Two identical discs face each other through a fixed 2 mm stainless plate and carry a centrifuge's drive into its vacuum chamber. At 800 machines we need 1,600 a year.

Each holds four samarium-cobalt magnets, 15 mm across and 5 mm thick, with north and south alternating round the disc, and runs 1.5 mm from the plate at 1,725 rpm. The motor gives 0.083 N m, and the coupling must not slip at that.

Distances are from the plate's near surface. Both shafts are 8 mm, with a flat 3.2 mm from the axis; on the upper shaft it runs from 12.5 to 18.5 mm.

The upper disc must press on a bearing's inner ring, 17.1 mm across, at 24 mm. The fixed housing round the bearing begins at 21 mm, with a retaining ring of 23.4 mm bore inside it. Round the lower disc, fixed walls stand 40.5 mm from the axis and a floor lies at 25 mm. The upper disc meets water and ethanol vapour.

One design has to suit both shafts, so the tighter limit of each side applies. The disc is 76 mm across, which leaves 2.5 mm to the walls below.

The magnets sit at 26 mm radius in pockets cut from behind, with 1 mm of metal left in front. The opposite disc pulls them onto that floor, so the glue is not peeled. At speed each 7.4 g magnet pushes outward with 0.0074 × 180.6² × 0.026 = 6.3 N, which the pocket's wall takes. The pair should slip at about 0.26 N m, three times the motor's torque; this is to be tested.

Aluminium 6061 is non-magnetic. A steel floor in front of the magnets would short their field.

A 22 mm hub holds the M4 set screw, 14 mm behind the face and so in the middle of the upper shaft's flat. Beyond it a 16 mm nose passes the retaining ring and touches only the bearing's inner ring. On the motor's side the same nose ends 1 mm above the floor.

Disc, hub and bore are round, so I turn them, then mill the pockets.

The part in OpenSCAD (millimetres):

```openscad
// Magnet disc. z = 0 is its front face, 1.5 mm from the plate; z runs away from the plate.

$fn = 96;

eps = 0.01;

stub_d = 8;
disc_d = 76;
disc_t = 6;
disc_hub = [22, 18.5];   // diameter, top
disc_nose = [16, 22.5];  // diameter, top
set_z = 14;
magnet = [15, 5];        // diameter, thickness
magnet_r = 26;

disc_outside = [
    [disc_nose[0] / 2, disc_nose[1]],
    [disc_nose[0] / 2, disc_hub[1]],
    [disc_hub[0] / 2, disc_hub[1]],
    [disc_hub[0] / 2, disc_t],
    [disc_d / 2 - 0.5, disc_t],
    [disc_d / 2, disc_t - 0.5],
    [disc_d / 2, 0]
];

module disc() {
    difference() {
        rotate_extrude()
            polygon(concat(disc_outside, [[stub_d / 2, 0], [stub_d / 2, disc_nose[1]]]));

        // pocketed from behind: the magnets' pull seats them
        for (a = [45 : 90 : 315])
            rotate([0, 0, a])
                translate([magnet_r, 0, disc_t - magnet[1]])
                    cylinder(d = magnet[0] + 0.1, h = magnet[1] + eps);

        // set screw, through one side of the hub
        translate([0, 0, set_z])
            rotate([0, 90, 0])
                cylinder(r = 2, h = disc_hub[0]);
    }
}

disc();
```
